Something has to keep a 1.1 kg battery in its place on the floor of a mobile robot. The pack is 70 x 135 x 60 mm in a soft sleeve that must not chafe, and it stands on 5 mm of foam.

With the pack's centre as datum, there are four raised pads with M4 threads at (±27,±50), all level. Under and between them a 25 mm strap runs crosswise at y 0 and closes over the top of the pack. The strap holds the pack down; your part stops it sliding. Circuit boards begin at x ±48 on both sides.

Bumps reach 3 g, so 32 N sideways. The pack must lift straight out once the strap is open. Dry, indoors, 200 a year.

With the strap taking the lift, only a low edge is needed against 32 N. I bend it from one piece of 1.52 mm 5052, laser cut, with four flanges turned up. No tool is needed beyond a press brake.

Inside it measures 72 x 137 mm, which gives the pack 1 mm all round: it drops in easily and can't build up speed before it meets a side. The flanges are 20 mm high over all. Above sheet and foam that leaves 13.5 mm against the pack. Outside it reaches x ±37.5, clear of the boards.

The flanges stop short of the corners, so the bends don't run into each other and nothing has to be welded. The inside bend radius of 2 mm leaves no sharp edge at the foot of the sleeve, and the blank is tumbled to take off the burrs. Four 4.5 mm holes match the pads; the screw heads lie below the top of the foam.

The part in build123d (millimetres):

```python
"""Battery tray."""

from build123d import *

RIB_X = 27
M4_CLEAR = 4.5
BATTERY = (70, 135, 60)
TRAY_T, TRAY_BEND_R, TRAY_H, TRAY_PLAY, TRAY_CORNER = 1.52, 2, 20, 1, 4
TRAY_W, TRAY_L = BATTERY[0] + 2 * TRAY_PLAY, BATTERY[1] + 2 * TRAY_PLAY
TRAY_SCREWS = [(sx * RIB_X, sy * 50) for sx in (-1, 1) for sy in (-1, 1)]

with BuildPart() as tray:
    for plane, inside, length in ((Plane.XZ, TRAY_W, TRAY_L), (Plane.YZ, TRAY_L, TRAY_W)):
        with BuildSketch(plane) as section:
            Rectangle(inside + 2 * TRAY_T, TRAY_H, align=(Align.CENTER, Align.MIN))
            fillet(section.vertices().group_by(Axis.Y)[0], TRAY_BEND_R + TRAY_T)
            with Locations((0, TRAY_T)):
                RectangleRounded(inside, 2 * TRAY_H, TRAY_BEND_R, align=(Align.CENTER, Align.MIN), mode=Mode.SUBTRACT)
        extrude(amount=length / 2 - TRAY_CORNER, both=True)
    with Locations(*TRAY_SCREWS):
        Hole(M4_CLEAR / 2)

result = tray.part
```
